- Lets a 9.5 kg camera head turn endlessly on a fixed upright shaft.
- Datum: the underside of the head's floor plate, on the pan axis; up is positive.
- Floor plate: 10 mm thick, 60.03 mm bore, four M5 threads on a 70 mm circle.
- Two 30204 taper roller bearings, back to back. Cups are 47 mm outside and 12 wide; the upper one lies from 16 to 28 mm, the lower from 2.25 to 14.25. The cups turn with the head and must not creep.
- Below them, a 25 x 47 x 7 shaft seal from -10 to -3 mm.
- The fixed base's top face is at -14 mm and must not be touched.
- Hard stops add about 10 N m of tilting moment.
- Rain and dust from below, -20 to 55 °C; 100 a year.

Both cups and the seal share a 47 mm outside, so one straight bore can serve all three. I turn the hub from 6061-T6 bar and bore both seats in one pass, which keeps the bearings in line.

The bore is 46.97 mm, a 0.03 mm press on the cups, so they can't creep. There is no shoulder between them. A circlip in a 49.5 mm groove fills the gap instead, and both cups are pulled against it from either side. Behind the groove 5.25 mm of wall remains.

The outside is 60 mm and centres in the floor's bore. An 82 mm flange, 6 thick, lies under the floor and takes four M5 screws from below. At 10 N m, a pair across the 70 mm circle sees about 10 / 0.07 = 143 N. The body ends at -11 mm, level with the screw heads and 3 mm above the fixed base. Anodising protects it outdoors.

The part in build123d (millimetres):

```python
"""Pan hub. z counts up from the head's tilt axis; the underside of the floor plate lies at z = -104."""

import math
from build123d import *

CUT = Mode.SUBTRACT
HUB_D = 60
HUB_BORE = 47
HEAD_BOTTOM = -107
SHELL_T = 3
HEAD_FLOOR_T = 10
HEAD_FLOOR_Z = HEAD_BOTTOM + SHELL_T
WHEEL_HUB = 16.25
BLOCK_FOOT = 21.5
CUP_SEAT = HUB_BORE - 0.03
CUP_W = 12
TAPER_W = 15.25
CLIP_D = 49.5
RISER_H = 16
PAN_HUB_PCD = 70
PAN_HUB_BOTTOM = -115
PAN_PLANE = HEAD_FLOOR_Z + HEAD_FLOOR_T + RISER_H + BLOCK_FOOT
PAN_HUB_TOP = PAN_PLANE - WHEEL_HUB - TAPER_W + CUP_W
CLEARANCE = {3: 3.4, 4: 4.5, 5: 5.5, 6: 6.6, 8: 9}
DOWN = (Align.CENTER, Align.CENTER, Align.MAX)


def polar(r, angle):
    return r * math.cos(math.radians(angle)), r * math.sin(math.radians(angle))


def circle(pcd, count, start=0):
    return [polar(pcd / 2, start + 360 * k / count) for k in range(count)]


def top(z):
    return Plane.XY.offset(z)


def outline(on, points, radius=0):
    with BuildSketch(on) as sketch:
        Polygon(*points, align=None)
        if radius:
            fillet(sketch.vertices(), radius)
    return sketch.sketch


def turned(*points, mode=Mode.ADD):
    """Revolves a half section of (radius, z) about z."""
    revolve(outline(Plane.XZ, points), Axis.Z, mode=mode)


def holes(on, spots, d, depth):
    """Holes that go down from a face. A hole of a thread's major diameter is tapped."""
    with Locations(*[on.location * Pos(*spot) for spot in spots]):
        Cylinder(d / 2, depth, align=DOWN, mode=CUT)


r, bore, groove, flange = HUB_D / 2, CUP_SEAT / 2, PAN_HUB_TOP - CUP_W, HEAD_FLOOR_Z - 6
with BuildPart() as hub:
    turned((bore + 0.5, PAN_HUB_BOTTOM), (r, PAN_HUB_BOTTOM), (r, flange), (41, flange), (41, HEAD_FLOOR_Z), (r, HEAD_FLOOR_Z), (r, PAN_HUB_TOP - 0.5), (r - 0.5, PAN_HUB_TOP),
           (bore + 0.5, PAN_HUB_TOP), (bore, PAN_HUB_TOP - 0.5), (bore, groove), (CLIP_D / 2, groove), (CLIP_D / 2, groove - 1.85), (bore, groove - 1.85), (bore, PAN_HUB_BOTTOM + 0.5))
    holes(top(HEAD_FLOOR_Z), circle(PAN_HUB_PCD, 4, 45), CLEARANCE[5], 6)

result = hub.part
```
